This lid closes the underside of a dry motor box in a pool robot, 3 m under water at most (0.03 MPa). Measured from the box's centre, the joint face is 114 by 291 mm. It has 14 screws of 3.5 mm at (±52; 0, ±68, ±130) and (±20, ±141.5), and takes a 3 mm sealing cord on a rectangle of 90 by 272.6 mm with 10 mm corners. Four 4.2 mm screws at (±52, ±104) pass through to the chassis. The box has a 4.1 mm locating hole at (-52, -34) and a slot at (52, -34). The lid also carries a circuit board of 72 by 140 mm, level with the joint, on four screws at (±31, ±65), and a drying bag of 50 by 40 by 7 mm. The chassis leaves 13 mm below the joint. 20,000 are needed a year.

Water presses this lid onto its box, so the screws mainly have to squeeze the cord. The groove is 2.3 mm deep, which squeezes 3 mm of cord by 23 %, and the flange is 4.5 mm thick to stay flat between screws. All through holes lie outside the groove, so none needs a seal.

Inside the cord the lid drops into a tray with a 3 mm floor, whose underside is 11 mm below the joint. That makes room for the board's bosses and a pen for the drying bag. The lid rests on the box outside the groove, over a span of 94 mm. If its edges can tilt, 0.03 MPa bends the floor to about 22 MPa (0.75 × 0.03 × (94/3)²). If the screws hold them flat, it bends the 2.2 mm left under the groove to about 27 MPa (0.5 × 0.03 × (94/2.2)²). Glass-filled PP breaks at about 70 MPa, so it carries either. Two moulded dowels of 4 mm locate the lid. The box's slot takes up the difference in shrinkage between them. Everything draws up or down, so a plain two-part mould makes it.

The model, in build123d:

```python
"""Motor box lid. x and y run from the box's centre; the joint face lies at z = 52, with the tray below it."""

import math
from build123d import *

WALL = 3
THIN = 2.5  # from the tray's underside to the board's screw holes
SEAM = 0.5  # gap round the drying bag
DRAFT = 1
FINE_DRAFT = 0.6  # in the board's screw holes
PILOT = {2.9: 2.3, 3.5: 2.8, 4.2: 3.4}
CLEAR = {2.9: 3.2, 3: 3.4, 3.5: 3.9, 4: 4.5, 4.2: 4.6, 5: 5.5}
BOSS = {2.9: 6.5, 3.5: 7.5, 4.2: 9}
BOX_R = 8
BOX_Z = (52, 111)
FLANGE_X, FLANGE_Y, FLANGE_H, BOX_LID_Z = 57, 145.5, 4.5, 41
CORD_AT = (45, 136.3, 10)
GROOVE_W = 3.8
GROOVE_DEPTH = 2.3
BOX_SCREW_X = 52
BOX_SCREW_YS = (-130, -68, 0, 68, 130)
BOX_FOOT_Y = 104
BOX_END_SCREW, BOX_DOWEL_Y, BOX_DOWEL_D = (20, 141.5), -34, 4
BOARD_Z = 52
BOARD_HOLES = (62, 130)
DESICCANT = (50, 40, 7)


def tan(degrees):
    return math.tan(math.radians(degrees))


def across(y):
    """The plane at y, with the product's x and z as its axes."""
    return Plane.XZ.offset(-y)


def whole(half):
    """The outline, anticlockwise, of which half is the side at +y, from -x to +x."""
    return [(x, -y) for x, y in half] + half[::-1]


def oblong(length, width, x=0, y=0):
    return whole([(-length / 2, width / 2), (length / 2, width / 2)]) if not (x or y) else [(a + x, b + y) for a, b in oblong(length, width)]


def grown(points, by):
    """An anticlockwise outline with each edge moved outward; by: one distance, or one for the edge before each corner."""
    corners, count = [Vector(p) for p in points], len(points)
    moves = by if isinstance(by, list) else [by] * count
    ways = [(corners[i] - corners[i - 1]).normalized() for i in range(count)]
    out = []
    for i in range(count):
        m, n = (Vector(w.Y, -w.X) for w in (ways[i], ways[(i + 1) % count]))
        s, t, c = moves[i], moves[(i + 1) % count], m.dot(n)
        out.append(corners[i] + (m * (s - c * t) + n * (t - c * s)) / (1 - c * c))
    return out


def rounded(points, radii=0, grow=0):
    """The face of an anticlockwise outline with rounded corners, grown outward."""
    corners, count = [Vector(p) for p in points], len(points)
    radii = list(radii) if isinstance(radii, (list, tuple)) else [radii] * count
    convex = [math.copysign(1, (corners[i] - corners[i - 1]).cross(corners[(i + 1) % count] - corners[i]).Z) for i in range(count)]
    radii = [max(r + grow * c, 0.3) if r else 0 for r, c in zip(radii, convex)]
    with BuildSketch() as outline:
        with BuildLine():
            if any(radii):
                FilletPolyline(*grown(points, grow), radius=radii, close=True)
            else:
                Polyline(*grown(points, grow), close=True)
        make_face()
    return outline.face()


class Peg(BasePartObject):
    """A drafted pin, boss or hole along z: d across at start, narrower toward end."""

    def __init__(self, d, start, end, draft=DRAFT, mode=Mode.ADD):
        height = abs(end - start)
        plane = Plane((0, 0, start), x_dir=(1, 0, 0), z_dir=(0, 0, end - start))
        super().__init__(Solid.make_cone(d / 2, d / 2 - height * tan(draft), height, plane) if draft else Solid.make_cylinder(d / 2, height, plane), mode=mode)


class Prism(BasePartObject):
    """A drafted extrusion of an outline along x, y or z: true size at start, narrower toward end."""

    def __init__(self, points, radii, start, end, grow=0, draft=DRAFT, axis="z", mode=Mode.ADD):
        plane = {"x": Plane.YZ.offset, "y": across, "z": Plane.XY.offset}[axis]
        first = plane(start) * rounded(points, radii, grow)
        if draft:
            last = plane(end) * rounded(points, radii, grow - abs(end - start) * tan(draft))
            solid = Solid.make_loft([first.outer_wire(), last.outer_wire()], ruled=True)
        else:
            solid = Solid.extrude(first, plane(end).origin - plane(start).origin)
        super().__init__(solid, mode=mode)


class Turned(BasePartObject):
    """A profile of (radius, z) revolved about z."""

    def __init__(self, *profile, mode=Mode.ADD):
        super().__init__(Solid.revolve(Face(Wire.make_polygon([(r, 0, z) for r, z in profile])), 360, Axis.Z), mode=mode)


BOX_FEET = [(x, y) for x in (-BOX_SCREW_X, BOX_SCREW_X) for y in (-BOX_FOOT_Y, BOX_FOOT_Y)]
LID_SCREWS = [(x, y) for x in (-BOX_SCREW_X, BOX_SCREW_X) for y in BOX_SCREW_YS] + oblong(2 * BOX_END_SCREW[0], 2 * BOX_END_SCREW[1])
BOX_DOWELS = [(x, BOX_DOWEL_Y) for x in (-BOX_SCREW_X, BOX_SCREW_X)]
BOARD_SCREWS = oblong(*BOARD_HOLES)


def cord_line():
    return oblong(2 * CORD_AT[0], 2 * CORD_AT[1])


top = BOX_Z[0]
with BuildPart() as lid:
    Prism(oblong(2 * FLANGE_X, 2 * FLANGE_Y), BOX_R, top, top - FLANGE_H)
    Prism(cord_line(), CORD_AT[2], top, top - GROOVE_DEPTH, GROOVE_W / 2, mode=Mode.SUBTRACT)
    Prism(cord_line(), CORD_AT[2], top - FLANGE_H, top, -GROOVE_W / 2 + 0.05)
    Prism(cord_line(), CORD_AT[2], top - FLANGE_H, BOX_LID_Z, -1)
    Prism(cord_line(), CORD_AT[2], top, BOX_LID_Z + WALL, -1 - WALL, mode=Mode.SUBTRACT)
    with Locations(*BOARD_SCREWS):
        Peg(BOSS[2.9] - 0.5, BOARD_Z, BOX_LID_Z + 1, -DRAFT)
        Peg(PILOT[2.9], BOARD_Z, BOX_LID_Z + THIN, FINE_DRAFT, Mode.SUBTRACT)
    with Locations((0, -BOX_FOOT_Y)):  # a pen for the desiccant
        Prism(oblong(*DESICCANT[:2]), 3, BOX_LID_Z + 1, top, 2.5)
        Prism(oblong(*DESICCANT[:2]), 3, BOX_LID_Z + WALL, top, SEAM, -DRAFT, mode=Mode.SUBTRACT)
    with Locations(*BOX_DOWELS):
        Turned((0, top), (BOX_DOWEL_D / 2, top), (BOX_DOWEL_D / 2, top + 2), (BOX_DOWEL_D / 2 - 0.8, top + 4), (0, top + 4))
    for d, places in ((CLEAR[3.5], LID_SCREWS), (CLEAR[4.2], BOX_FEET)):
        with Locations(*places):
            Peg(d, top - FLANGE_H, top, 0, Mode.SUBTRACT)

result = lid.part
```
